Three gearmotors drive a painting robot's wrist, and this part holds them. Coordinates are across the arm and up from the elbow axis.

Spindles: (0, 156) and (±30.75, 102.74). Each mount has a 40 mm spigot, 3 long, and four M5 threads on a 52 mm circle at 45 degrees. The outer two drive module 1.5 gears on the middle line; one gear turns 3 mm from the part's front face. Torque reaches 21 N m at one gearhead.

In front is the forearm's end face, with M6 threads at (±61, 145) and (±60, 80) and 8 mm pins at (±58, 168). Behind, a bulkhead bears on the part. Three M8 screws at (±40, 181) and (0, 78) pass through and clamp all three with 54 kN. The recess spans ±71 across and 69.5 to 203.5 up, corner radius 12. Purge air enters from behind through a G1/8 fitting at (−37, 141.5) and returns at (37, 141.5). 300 a year.

The part does two jobs: it sets the gear centres and it is clamped between two faces. Both want a flat, stiff plate with accurately placed bores, so I mill it from 6061 plate. That also carries the motors' heat away.

The outline is the recess less 1 mm all round, 140 by 132, so the two pins locate it and the recess doesn't. The three 40 H7 bores and the pin holes are cut to the same datum, because they set the mesh of the module 1.5 gears.

Thickness follows from the screw heads. A gear turns 3 mm from the front face, so the M5 heads must be sunk flush, 5 mm deep. Another 5 mm stays under them, which makes 10 mm. The M6 heads are on the other side, where the bulkhead bears. They are sunk 6.5 mm, half a millimetre below the face, and 3.5 mm of metal holds them. That is enough, because the M8 screws carry the joint once it is closed. The air inlet is tapped G1/8 and the return is a plain 9 mm hole.

The model, in build123d:

```python
"""Motor plate."""

import math
from typing import NamedTuple
from build123d import *

Z = Vector(0, 0, 1)


class Holes(NamedTuple):
    """Like holes: their mouths, the way into the metal, and how they are made.
    drill, ream, thread: through; tap, dowel: blind; bore: H7 with a lead-in; sink: flat floor; csk: 90 degree countersink."""
    at: list
    way: Vector
    d: float
    depth: float
    kind: str = "drill"
    fine: float = 0

    @property
    def pitch(self):
        return self.fine or COARSE[self.d]


class Spur(NamedTuple):
    module: float
    teeth: int
    z0: float
    z1: float

    @property
    def tip(self):
        return self.module * (self.teeth + 2)

    @property
    def backlash(self):
        return self.module * BACKLASH


def polar(r, angle, about=(0, 0)):
    return about[0] + r * math.cos(math.radians(angle)), about[1] + r * math.sin(math.radians(angle))


def ring(r, count, start=0, about=(0, 0)):
    return [polar(r, start + 360 * k / count, about) for k in range(count)]


def on_z(points, z):
    return [(a, b, z) for a, b in points]


def centres(a, b):
    return a.module * (a.teeth + b.teeth) / 2


def corners(points):
    """An outline is a list of circles (x, y, r), anticlockwise, r negative in a hollow corner. This one has the given rounded corners."""
    circles = []
    for before, (x, y, r), after in zip(points[-1:] + points[:-1], points, points[1:] + points[:1]):
        a, b = (Vector(p[0] - x, p[1] - y).normalized() for p in (before, after))
        middle = Vector(x, y) + (a + b) * (r / abs(a.cross(b).Z))
        circles.append((middle.X, middle.Y, math.copysign(r, b.cross(a).Z)))
    return circles


def oblong(x0, x1, y0, y1, r):
    return corners([(x1, y0, r), (x1, y1, r), (x0, y1, r), (x0, y0, r)])


def grown(outline, by):
    return [(x, y, r + by) for x, y, r in outline]


COARSE = {3: 0.5, 4: 0.7, 5: 0.8, 6: 1, 8: 1.25, 10: 1.5, 12: 1.75}
G_EIGHTH = (9.728, 0.907)
LEAD_IN = 0.5
BACKLASH = 0.02
WRIST_UP = 156
SPIGOT = oblong(-71, 71, 69.5, 203.5, 12)
PLATE_T = 10
FOREARM_BOLTS = [(-40, 181), (40, 181), (0, 78)]
DRIVE_PINION = Spur(1.5, 36, 0, 12)
DRIVE_WHEEL = Spur(1.5, 46, 0, 12)
DRIVE_ANGLES = (240, 300)
DRIVES_AT = [polar(centres(DRIVE_PINION, DRIVE_WHEEL), a, (0, WRIST_UP)) for a in DRIVE_ANGLES] + [(0, WRIST_UP)]
PLATE_DOWELS, PLATE_GRIP = [(-58, 168), (58, 168)], 3.5
PLATE_BOLTS = [(-61, 145), (61, 145), (-60, 80), (60, 80)]
GEARHEAD_BOLTS = ring(26, 4, 45)
PLATE_AIR_IN, PLATE_AIR_OUT = (-37, 141.5), (37, 141.5)  # the purge air crosses the gear room, and goes back along the motors
ALL_GEARHEAD_BOLTS = [(y + a, z + b) for y, z in DRIVES_AT for a, b in GEARHEAD_BOLTS]
MOTOR_PLATE_HOLES = [Holes(on_z(DRIVES_AT, PLATE_T), -Z, 40, PLATE_T + 0.5, "bore"), Holes(on_z(ALL_GEARHEAD_BOLTS, PLATE_T), -Z, 5.5, PLATE_T), Holes(on_z(PLATE_BOLTS, PLATE_T), -Z, 6.6, PLATE_T),
                     Holes(on_z(ALL_GEARHEAD_BOLTS, 0), Z, 9, 5, "sink"), Holes(on_z(PLATE_BOLTS, PLATE_T), -Z, 11, PLATE_T - PLATE_GRIP, "sink"),
                     Holes(on_z(FOREARM_BOLTS, PLATE_T), -Z, 9, PLATE_T), Holes(on_z(PLATE_DOWELS, 0), Z, 8, PLATE_T, "ream"),
                     Holes(on_z([PLATE_AIR_IN], PLATE_T), -Z, G_EIGHTH[0], PLATE_T + 1, "tap", G_EIGHTH[1]), Holes(on_z([PLATE_AIR_OUT], PLATE_T), -Z, 9, PLATE_T)]


def sketch_of(outline):
    """The face inside an outline: an arc on each circle and a tangent to the next."""
    if len(outline) == 1:
        return Face(Wire.make_circle(outline[0][2], Plane((*outline[0][:2], 0))))
    following = outline[1:] + outline[:1]
    normals = [math.degrees(math.atan2(b[1] - a[1], b[0] - a[0]) - math.acos((a[2] - b[2]) / math.dist(a[:2], b[:2]))) for a, b in zip(outline, following)]
    edges = []
    for a, b, before, after in zip(outline, following, normals[-1:] + normals[:-1], normals):
        sweep = (after - before) % 360 - 360 * (a[2] < 0)
        edges.append(Edge.make_three_point_arc(*(polar(a[2], before + sweep * k / 2, a) for k in range(3))))
        edges.append(Edge.make_line(polar(a[2], after, a), polar(b[2], after, b)))
    return Face(Wire(edges))


def spin(points, on=Plane.XY, mode=Mode.ADD):
    """Revolves a section of (radius, z) points."""
    with BuildPart() as body:
        with BuildSketch(Plane.XZ):
            Polygon(*points, align=None)
        revolve(axis=Axis.Z)
    add(on * body.part, mode=mode)


def hole_section(holes):
    r, depth, point = holes.d / 2, holes.depth, math.tan(math.radians(20))
    if holes.kind == "csk":
        return [(0, 0), (r, 0), (0, r)]
    if holes.kind in ("tap", "dowel"):
        core, end = (r - holes.pitch / 2, depth + 2 * holes.pitch) if holes.kind == "tap" else (r - 0.1, depth + 1)
        return [(0, 0), (r, 0), (r, depth), (core, depth), (core, end), (0, end + core * point)]
    if holes.kind == "bore":
        return [(0, 0), (r + LEAD_IN, 0), (r, LEAD_IN), (r, depth), (0, depth)]
    return [(0, 0), (r, 0), (r, depth), (0, depth)]


def drill(table, mode=Mode.SUBTRACT):
    cutters = []
    for holes in table:
        with BuildPart(mode=Mode.PRIVATE) as cutter:
            spin(hole_section(holes))
        cutters += [Plane(at, z_dir=holes.way) * cutter.part for at in holes.at]
    if cutters:
        add(cutters, mode=mode)


MOTOR_PLATE = grown(SPIGOT, -1)
outline = MOTOR_PLATE
thickness = PLATE_T
holes = MOTOR_PLATE_HOLES

with BuildPart() as part:
    extrude(sketch_of(outline), thickness, dir=Z)
    drill(holes)

result = part.part
```
